I'd like a lever that locks our plug-in switch to its busway whenever the switch is on. It works beside the case's end wall, in the plane of y (from the case's middle) and z (from its back, negative toward the duct).

It pivots on a 6 mm rivet shank at y = 22, z = 30, with 3.6 mm between wall and rivet head. A 6 mm follower pin, to be held in this lever, sits at y = 61.6, z = 40.5 when off; a cam then turns the lever 10 degrees, so that its lower end moves toward −y. The lever leaves the case through a gap from y = 8 to 31.

Off, it must stay at y = 8 or above. On, it must reach at least to y = 0, behind a duct edge whose back face is at z = −26, and hold a 200 N tug. Off the duct, it should strike before the jaws, whose tips are at z = −32. 4,000 a year.

The lever is a flat bell crank, laser cut from 3 mm S355, with the follower's hole drilled and its pin plug welded in, and then zinc plated. That thickness leaves 0.6 mm of total play under the rivet's head.

One arm, 13 mm wide, runs 41 mm to the 6 mm hole for the follower. The other is 12 mm wide and goes down through the gap to z = −40, which is 8 mm beyond the jaws' tips. It ends in a toe that sticks out 7 mm toward −y and reaches y = 9 when off. That leaves 1 mm for play: the follower has 0.3 mm each way in its cam and the pivot 0.1 mm, which let the toe drift about 0.7 mm, to y = 8.3. A toe of 8 mm would drift to y = 7.3.

The toe is 70 mm below the pivot, so 10 degrees moves it 12 mm, to about y = −3. Its upper edge then lies about 2 mm behind the duct's back face.

With the lever turned, a 200 N tug at the toe's tip acts about 22 mm from the middle of the arm just below the pivot. Bending there gives 4,400 / 72 = 61 MPa, and with the direct pull about 67 MPa. The pivot hole is 6.2 mm.

The part in FreeCAD (millimetres):

```python
"""Duct hook. Switched on, it stands behind the edge of the duct's slot; off the duct, it then strikes before the jaws do.
Drawn as it stands when off, with the pivot as origin: x here is the brief's y less 22, and y here is its z less 30."""

import math

import FreeCAD as App
import Part
from FreeCAD import Vector

HEAVY = 3
JAW_LENGTH = 39.5
FLOOR_Z = 7.5
AXIS = Vector(56, 72, 0)
FOLLOWER = 6
PIVOT = 6
PLAY = 0.2
GATE_R = 32
HOOK_PIVOT = Vector(22, 30, 0)
HOOK_AT = 280


def polar(r, angle):
    return Vector(r * math.cos(math.radians(angle)), r * math.sin(math.radians(angle)), 0)


HOOK_PIN = AXIS + polar(GATE_R, HOOK_AT) - HOOK_PIVOT


def plate(points, t):
    """A flat of thickness t; a third number rounds that corner."""
    corners = [Vector(p[0], p[1], 0) for p in points]
    outline = Part.makePolygon(corners + corners[:1])
    flat = Part.Face(outline).extrude(Vector(0, 0, t))
    for x, y, r in (p for p in points if len(p) == 3):
        middle = Vector(x, y, t / 2)
        edges = [e for e in flat.Edges if e.CenterOfMass.distanceToPoint(middle) < 1e-4]
        flat = flat.makeFillet(r, edges)
    return flat


def slot(end, width, t):
    """A bar from the origin to end, round at the end."""
    along = Vector(end.x, end.y, 0).normalize() * (width / 2)
    side = Vector(-along.y, along.x, 0)
    outline = Part.Wire([
        Part.LineSegment(-side, end - side).toShape(),
        Part.Arc(end - side, end + along, end + side).toShape(),
        Part.LineSegment(end + side, side).toShape(),
        Part.LineSegment(side, -side).toShape(),
    ])
    return Part.Face(outline).extrude(Vector(0, 0, t))


def holes(points, d, depth):
    return [Part.makeCylinder(d / 2, depth, p) for p in points]


tip, pin = FLOOR_Z - JAW_LENGTH - 8 - HOOK_PIVOT.y, HOOK_PIN
# Off, the toe stands 1 short of its limit, as play lets it drift 0.7
hook = plate([(-6, 0), (-6, tip + 9, 1.5), (-13, tip + 9, 1.5), (-13, tip, 1.5), (6, tip, 4), (6, 0)], HEAVY)
hook = hook.multiFuse([Part.makeCylinder(9, HEAVY), slot(pin, 13, HEAVY)]).removeSplitter()
hook = hook.cut(holes([Vector(0, 0, 0)], PIVOT + PLAY, HEAVY))
hook = hook.cut(holes([pin], FOLLOWER, HEAVY))

result = hook
Part.show(result)
```
